A youth bicycle's front wheel turns on two ball bearings, 10 x 26 x 8 mm, and the part wanted carries them between the fork's ends. From the wheel's middle plane, the bearings' inner sides lie at 34 mm on each side. End caps of 10 mm bore follow from 42 to 50 mm, where they meet the fork ends. Those have slots 9.4 mm wide in plate that is 4.8 mm thick under the quick release, which must press on the plate and not on the ends of this part. The quick release's 5 mm rod passes through the middle. In a hard stop the wheel loads the part with about 1.6 kN, half at each bearing. Water gets in past the caps. One per bicycle makes 10,000 a year.

The quick-release rod has to pass through, so the axle is hollow, turned from 42CrMo4 tube and blackened. The bore is 5.5 mm for the 5 mm rod. Blackening alone does little against the water that gets in past the caps, so the axle must be greased, journals and bore, when the hub is put together.

Between the bearings it is 13 mm across, and the shoulders at 34 mm locate them. The 10 mm journals run on under the end caps to 49 mm. The ends then step down to 9 mm for the fork's slots and stop 4 mm outside the caps. That is 0.8 mm short of the clamped plate's outer face, so the quick release grips the plate.

Each bearing brings 815 N about 14 mm inside the middle of the plate, or 11.7 Nm. The 10 mm journal with its bore has a section modulus of 89 mm³, so the stress is about 130 MPa. That is low for this steel, and the axle is left unhardened.

The model, in FreeCAD:

```python
"""Front axle."""

import FreeCAD as App
import Part
from FreeCAD import Vector

FRONT_SPACING = 100
FRONT_CAP = 8
FRONT_END = 9
AXLE_TIP = 4
AXLE_BORE = 5.5
HUB_BEARING = (10, 26, 8)
FRONT_HALF = FRONT_SPACING / 2 - FRONT_CAP
FRONT_SHOULDER = FRONT_HALF - HUB_BEARING[2]

r, end, tip = HUB_BEARING[0] / 2, FRONT_END / 2, FRONT_SPACING / 2 + AXLE_TIP

# Corners (r, z) of one end
half = [
    (6.5, FRONT_SHOULDER),
    (r, FRONT_SHOULDER),
    (r, FRONT_SPACING / 2 - 1),
    (end, FRONT_SPACING / 2 - 0.5),
    (end, tip - 0.4),
    (end - 0.4, tip),
    (AXLE_BORE / 2, tip),
]

# A profile (r, z) revolved about Z
profile = half + [(x, -z) for x, z in reversed(half)]
wire = Part.makePolygon([Vector(x, 0, z) for x, z in profile + profile[:1]])
result = Part.Face(wire).revolve(Vector(0, 0, 0), Vector(0, 0, 1), 360)

Part.show(result)
```
